The left hip crank of an exoskeleton turns the drive's push into leg movement. 100 a year.

From the hip axis, x points outward, y back and z up the thigh. A 25 mm shaft is pressed in; its 28 × 1.8 mm collar lies on the outer side, 0.2 mm below the hub's face. Thrust washers 38 mm across leave 24 mm between them for the hub and its 0.3 mm of end play. Two drive rods run 28 mm apart. Their 10 mm pin sits 45 mm from the axis, 12 degrees above y, in two needle cups 14 mm outside and 10 mm long.

The leg hangs on a 12 mm pin along y, ground to f7 (about 11.97 mm), 62 mm below the axis, by a tongue 22 mm wide. Its flat deck lies 13.5 mm under that pin. The leg must stop at 2 degrees inward and 22 outward. A 6 mm pin, 26 mm above the hinge, locks it at the inward stop.

The housing's lip stands 63 mm from the axis and must not admit a 12 mm fingertip. Past about 50 degrees of hip flexion the crank has turned clear of the lip, and a shield between the rods keeps fingers out instead. Peak torque is 150 Nm; standing on one leg, the trunk's weight presses on the inward stop.

Three jobs meet here: lever, hinge and finger guard. One milled piece of 7075-T6 does all three, hard anodised because the leg's deck bears on it.

The body is 27 mm thick, so it passes between the rods with 0.5 mm each side. The hub is 50 mm across and recessed to 23.7 mm for the washers. The eye for the needle cups has a 12 mm radius.

Below, a fork 40 mm wide has a 22.2 mm slot for the tongue. Its 11.93 mm bore grips the hinge pin, which therefore turns only in the leg. The fork's end is cut to two flats, one for each limit, so the deck lands flat. The lock pin's hole is turned by 2 degrees to match the inward stop, and a window behind the fork leaves room for the pin's nose.

A round lobe of 56.5 mm radius passes the lip at about 7 mm. Solid, it would be dead weight, so it is hollowed to 3 mm walls and a 2 mm floor, with a ledge for a flush lid.

CAD program (FreeCAD, mm):

```python
"""Hip crank left. Its lobe closes the housing's mouth, and its fork carries the abduction pin; the two flats on the fork's end are that pin's stops."""

import FreeCAD as App
import Part
from FreeCAD import Vector
import math

HIP_TILT = 10                     # lets the knee pod pass at 135 degrees
ADDUCTION, ABDUCTION = 2, 22
CRANK_ANGLE = 22 - HIP_TILT
THROAT = (-50, -32, -30)
CRANK_R = 45
PIVOT_BEARING = (25, 32, 12)      # HK2512, 38 apart: 15 kN static each, against 5 kN in walking and 9 kN at worst
PIVOT_SEAT_X = 13
PIVOT_COLLAR = (28, 2)
THRUST_WASHER = (25.2, 38, 1)
END_PLAY = 0.3                    # of cranks and ankle pivots between their thrust washers
HUB_HALF = PIVOT_SEAT_X - THRUST_WASHER[2] - END_PLAY / 2
CRANK_HALF, HUB_R, LOBE_R, EYE_R, NEEDLE_D = 13.5, 25, 57, 12, 14
CRANK_WALL, CRANK_FLOOR, CRANK_LID_T, CRANK_LEDGE = 3, 2, 0.91, 1.8   # the cranks are hollow, and shut by a flush lid
KNUCKLE_Z, KNUCKLE_HALF, TONGUE_HALF, LOCK_RISE = 62, 20, 11, 26   # the lock pin draws out over the knee pod at the shortest thigh
HINGE_SEAT = 11.93
LOCK_D = 6
LOCK_WINDOW = (9, 10.5, 3.3)      # behind the hip crank's fork: it frees the balls however the pin is turned, and clears its nose
POCKET_R = 5
X = Vector(1, 0, 0)
Y = Vector(0, 1, 0)


def polar(r, degrees):
    return r * math.cos(math.radians(degrees)), r * math.sin(math.radians(degrees))


def rounded_corner(before, corner, after):
    """Start, middle and end of the arc that rounds a corner (u, v, r); the corner alone if it has no r."""
    p = Vector(*corner[:2])
    if len(corner) < 3 or not corner[2]:
        return [p]
    a, b = (Vector(*before[:2]) - p).normalize(), (Vector(*after[:2]) - p).normalize()
    half, r = math.acos(a.dot(b)) / 2, corner[2]
    return [p + a * (r / math.tan(half)), p + (a + b).normalize() * (r / math.sin(half) - r), p + b * (r / math.tan(half))]


def closed(stations):
    edges = []
    for here, following in zip(stations, stations[1:] + stations[:1]):
        if len(here) == 3:
            edges.append(Part.Arc(*here).toShape())
        if (here[-1] - following[0]).Length > 1e-6:
            edges.append(Part.LineSegment(here[-1], following[0]).toShape())
    return Part.Face(Part.Wire(edges))


def outline(*corners):
    """A face through corners (u, v), or (u, v, r) where they are rounded."""
    return closed([rounded_corner(corners[k - 1], c, corners[(k + 1) % len(corners)]) for k, c in enumerate(corners)])


def wrap(*circles):
    """A face drawn anticlockwise round circles (u, v, r) like a belt; a negative r is a hollow."""
    normals = [math.degrees(math.atan2(b[1] - a[1], b[0] - a[0]) - math.acos((a[2] - b[2]) / math.dist(a[:2], b[:2])))
               for a, b in zip(circles, circles[1:] + circles[:1])]
    stations = []
    for k, (u, v, r) in enumerate(circles):
        sweep = (normals[k] - normals[k - 1]) % 360 - (360 if r < 0 else 0)
        stations.append([Vector(u, v, 0) + Vector(*polar(r, normals[k - 1] + sweep * f)) for f in ((0, 0.5, 1) if r else (0,))])
    return closed(stations)


def disc(d, u=0, v=0):
    return Part.Face(Part.Wire(Part.makeCircle(d / 2, Vector(u, v, 0))))


def rect(u0, u1, v0, v1, r=0):
    return outline((u0, v0, r), (u1, v0, r), (u1, v1, r), (u0, v1, r))


def shrunk(sketch, by):
    """A face drawn in by so much all round, or out if that is negative."""
    return sketch.makeOffset2D(-by).Faces[0]


def pad_x(sketch, x0, x1):
    """Extrudes a face in (y, z) from x0 to x1."""
    place = App.Placement(Vector(x0, 0, 0), App.Rotation(Vector(1, 1, 1), 120))
    return sketch.extrude(Vector(0, 0, x1 - x0)).transformed(place.toMatrix())


def pad_y(sketch, y0, y1):
    """Extrudes a face in (x, z) from y0 to y1."""
    place = App.Placement(Vector(0, y1, 0), App.Rotation(X, 90))
    return sketch.extrude(Vector(0, 0, y1 - y0)).transformed(place.toMatrix())


def hole(at, way, d, depth, sink):
    """A hole from its mouth along a way. sink: diameter of a 90 degree mouth."""
    drill = Part.makeCylinder(d / 2, depth, at, way)
    return drill.fuse(Part.makeCone(sink / 2, d / 2, (sink - d) / 2, at, way))


def reamed(at, way, d, depth):
    """H7, with a lead-in."""
    return hole(at, way, d, depth, d + 0.8)


def crank_hub():
    """The recesses for the thrust washers and the shaft's collar, and the bores of shaft and needle bearings."""
    return [
        pad_x(disc(THRUST_WASHER[1] + 2), -CRANK_HALF, -HUB_HALF),
        pad_x(disc(THRUST_WASHER[1] + 2), HUB_HALF, CRANK_HALF),
        pad_x(disc(PIVOT_COLLAR[0] + 2), HUB_HALF - PIVOT_COLLAR[1], CRANK_HALF),
        reamed(Vector(HUB_HALF - PIVOT_COLLAR[1], 0, 0), -X, PIVOT_BEARING[0], 2 * HUB_HALF - PIVOT_COLLAR[1]),
        reamed(Vector(CRANK_HALF, *polar(CRANK_R, CRANK_ANGLE)), -X, NEEDLE_D - 0.03, 2 * CRANK_HALF),   # R6; a shouldered mandrel sets the drawn cups' depth
    ]


def crank_sketch():
    limb = [(-KNUCKLE_HALF, -80, 0), (KNUCKLE_HALF, -80, 0), (KNUCKLE_HALF + 7, -54, -7), (*polar(LOBE_R - 8, -50), 8)]
    return wrap((0, 0, HUB_R), THROAT, *limb, (0, 0, LOBE_R - 0.5), (*polar(CRANK_R, CRANK_ANGLE), EYE_R))


def crank_hollow():
    """In the lobe; it spares the hub, the needle bearings' eye and the way from the hub down to the limb."""
    field = rect(KNUCKLE_HALF - 2, LOBE_R, -27.5, HUB_R)
    cell = shrunk(crank_sketch(), CRANK_WALL).common(field)
    cell = cell.cut(disc(THRUST_WASHER[1] + 2 + 2 * CRANK_WALL))
    cell = cell.cut(disc(2 * EYE_R - 1, *polar(CRANK_R, CRANK_ANGLE))).Faces[0]
    return shrunk(shrunk(cell, POCKET_R), -POCKET_R)


def hollow_crank():
    hollow = crank_hollow()
    return [pad_x(hollow, CRANK_FLOOR - CRANK_HALF, CRANK_HALF),
            pad_x(shrunk(hollow, -CRANK_LEDGE), CRANK_HALF - CRANK_LID_T, CRANK_HALF)]


heel = lambda angle: -KNUCKLE_Z - CRANK_HALF * math.tan(math.radians(45 - angle / 2))
peak = polar(CRANK_HALF / math.cos(math.radians((ABDUCTION + ADDUCTION) / 2)), (ABDUCTION - ADDUCTION) / 2 - 90)
lock = polar(LOCK_RISE, 90 - ADDUCTION)
window_u, window_v = KNUCKLE_HALF - 0.3, lock[1] - KNUCKLE_Z - LOCK_WINDOW[1] / 2

part = pad_x(crank_sketch(), -CRANK_HALF, CRANK_HALF)
cuts = [
    pad_y(outline((-CRANK_HALF, heel(ADDUCTION)), (peak[0], peak[1] - KNUCKLE_Z, CRANK_HALF + 4), (CRANK_HALF, heel(ABDUCTION)),
                  (CRANK_HALF, -90), (-CRANK_HALF, -90)), -30, 30),
    pad_x(rect(-TONGUE_HALF - 0.1, TONGUE_HALF + 0.1, -100, LOCK_RISE + 10 - KNUCKLE_Z, 4), -CRANK_HALF, CRANK_HALF),
    *crank_hub(),
    *hollow_crank(),
    pad_x(rect(window_u, window_u + LOCK_WINDOW[0], window_v, window_v + LOCK_WINDOW[1], LOCK_WINDOW[2]), -CRANK_HALF, CRANK_HALF),
    reamed(Vector(0, -KNUCKLE_HALF, -KNUCKLE_Z), Y, HINGE_SEAT, 2 * KNUCKLE_HALF),
    hole(Vector(lock[0], -KNUCKLE_HALF, lock[1] - KNUCKLE_Z), Y, LOCK_D + 0.1, 2 * KNUCKLE_HALF + 3, sink=LOCK_D + 1),
]
for tool in cuts:
    part = part.cut(tool)

result = part.removeSplitter()
Part.show(result)
```
